A camera ball tilts between two arms under a quadcopter. One side hangs on its motor; design the pin for the other, 20 a year.

Measure inward from the arm's outer seat. The arm has a 16.5 mm hole and ends at 5.5 mm. The ball's face starts at 6.5 mm, and a 688 bearing (8 x 16 x 5) sits flush in it, from 6.5 to 11.5. The ball is already between the arms when the pin goes in, so the bearing must come through the arm on the pin, and it must not be pressed through its balls. Two 2.2 mm tapping screws, 22 mm apart, hold the pin to a 29 mm round seat.

The camera's cable, 3.3 mm wide in a soft sleeve of 0.6 mm wall, runs through the middle. Load: 5 N across, turning slowly, in damp air.

Everything sits on one axis and the bearing wants a true seat, so the pin is turned from aluminium. It is anodised, except on the journal.

The journal is 8.005 mm, a light press in the bearing's 8 mm bore, and 5 mm long like the bearing. Behind it a 10 mm shoulder, 1 mm long, touches the inner ring only and bridges the gap between arm and ball. The bearing is pressed on at the bench by its inner ring, with the flange as anvil.

The part inside the arm is 16 mm across, the same as the bearing, so whatever the hole lets through fits both. It has 0.25 mm of play a side: the bearing finds its place in the ball first, and then the two screws fix the 1.5 mm flange.

A 5 mm bore squeezes the 5.2 mm sleeve a little and leaves about 3.7 mm for the cable. The journal keeps a 1.5 mm wall, ample for 5 N. Bevels of 0.4 mm lead the pin in.

The model, in CadQuery:

```python
"""Tilt pivot. z = 0 on the arm's outer seat, and inward is -z. The bearing is pressed on by its inner ring, with the flange on the anvil; the shoulder touches that ring only."""

import cadquery as cq

SIDES = (-1, 1)
TAPPING_CLEAR = 2.7
BALL_HALF = 26
ARM_IN = 27
ARM_OUT = 30
TILT_BEARING, PIVOT_D, PIVOT_BORE, PIVOT_FLANGE, PIVOT_SCREW_Y = (8, 16, 5), 10, 5, (29, 1.5), 11  # 688
PIVOT_REGISTER = TILT_BEARING[1]  # the pivot goes through the yoke's arm with its bearing on
ARM_BOSS = 2.5
PIVOT_CHAMFER = 0.4
PIVOT_REGISTER_L, PIVOT_SHOULDER = (ARM_OUT + ARM_BOSS - face for face in (ARM_IN, BALL_HALF))
PIVOT_JOURNAL = TILT_BEARING[0] + 0.005
PIVOT_ENDS = (-PIVOT_SHOULDER - TILT_BEARING[2], PIVOT_FLANGE[1])

pivot = (
    cq.Workplane("XY")
    .circle(PIVOT_FLANGE[0] / 2)
    .extrude(PIVOT_FLANGE[1])
    .union(cq.Workplane("XY").circle(PIVOT_REGISTER / 2).extrude(-PIVOT_REGISTER_L))
    .faces("<Z")
    .edges()
    .chamfer(PIVOT_CHAMFER)
    .union(cq.Workplane("XY").circle(PIVOT_D / 2).extrude(-PIVOT_SHOULDER))
    .union(cq.Workplane("XY").circle(PIVOT_JOURNAL / 2).extrude(PIVOT_ENDS[0]))  # bearing 688, k5
    .faces("<Z")
    .edges()
    .chamfer(PIVOT_CHAMFER)
    .faces(">Z")
    .workplane(origin=(0, 0, 0))
    .hole(PIVOT_BORE)
    .pushPoints([(0, side * PIVOT_SCREW_Y) for side in SIDES])
    .hole(TAPPING_CLEAR)
)

result = pivot
```
